The electronics drawer is cooled by a fan in the floor beneath it. Air must go up through the drawer before it leaves by an outlet in the same floor; at present it could run straight across under the drawer. Design the barrier between the two.

Datum: steel floor's top face, z = 0; x rearward from the robot's middle, y from its centreline. The fan covers x = -531 to -439, y = -6 to 86. The outlet begins at y = -104 and lies within the same x. The drawer's underside is at z = 32 and ends at x = -240, with nuts hanging to z = 30, none nearer the centreline than y = -38 and 38, and it slides forward over the barrier. The fan's air enters it by seven slots, 44 x 7 mm each, within the fan's x and at y = 53 to 97. A floor strip ends at x = -584. Leads cross the floor behind x = -265. An opening for a terminal lies at y = -75 to -35. No load but air. We build 300 robots a year, with one barrier each.

A straight upright strip is not enough, as the sums below show. The barrier is a closed frame round fan and slots, 100 x 111 mm inside, 26 mm high and 4 mm thick: four strips laser-cut from S355, welded to each other and to the steel floor and coated with it. A soft rubber lip on its edge closes the gap to the drawer.

A strip of that height from x = -578 to -280 would block 26 of the 32 mm under the drawer. Air would leak over it, 298 x 6 = 1,788 mm², and round the rear end, where 40 x 32 = 1,280 mm² stay open under the drawer alone. That makes 3,068 mm² against about 2,080 mm² in the drawer's slots, so the easy way would still be across the floor. A frame has no open end, but over its bare edge 2 x (100 + 111) x 6 = 2,532 mm² would stay open, still more than the slots. Hence the lip.

The lip is a bought self-adhesive strip of soft EPDM, 20 x 1 mm, stuck round the outside after coating; the model shows the steel alone. It stands 7 mm over the steel, so the drawer bends it down by 1 mm. The nuts pass 4 mm over the steel and bend it further. It comes in four lengths, so that each side bends by itself, and the two that run fore and aft are cut slanting at the front, so that the closing drawer slides onto them. A notch in the rear wall, 5 mm wide and open at the top, takes the fan's lead, which leaves the fan at y = 40 and z = 16; the lip is slit there.

Inside, the frame runs from x = -535 to -435 and from y = -10 to 101. That takes in all seven slots and leaves the fan at least 4 mm all round, to be lowered in while the drawer is out. Outside, it ends at y = -14, 21 mm short of the terminal's opening, and at x = -431, which leaves the leads their way. No folded foot is needed, since the edge itself takes the fillet weld, on the outside, away from the fan.

The part in build123d (millimetres):

```python
"""Air baffle. A frame under the drawer, round the fan and the drawer's slots, to turn the air up to the electronics. x and y are the robot's, z is the floor's. The rubber lip on its edge is bought, and left out."""

from build123d import *

FLOOR_T = 4
BAFFLE_X, BAFFLE_Y = (-535, -435), (-10, 101)  # inside the frame
BAFFLE_H = 26
NOTCH_Y, NOTCH_BOTTOM = (37.5, 42.5), 14  # for the fan's lead


def block(x0, x1, y0, y1, z0, z1, mode=Mode.ADD):
    with Locations(((x0 + x1) / 2, (y0 + y1) / 2, (z0 + z1) / 2)):
        Box(abs(x1 - x0), abs(y1 - y0), abs(z1 - z0), mode=mode)


with BuildPart() as baffle:
    block(BAFFLE_X[0] - FLOOR_T, BAFFLE_X[1] + FLOOR_T, BAFFLE_Y[0] - FLOOR_T, BAFFLE_Y[1] + FLOOR_T, 0, BAFFLE_H)
    block(*BAFFLE_X, *BAFFLE_Y, 0, BAFFLE_H, Mode.SUBTRACT)
    block(BAFFLE_X[1], BAFFLE_X[1] + FLOOR_T, *NOTCH_Y, NOTCH_BOTTOM, BAFFLE_H, Mode.SUBTRACT)

result = baffle.part
```
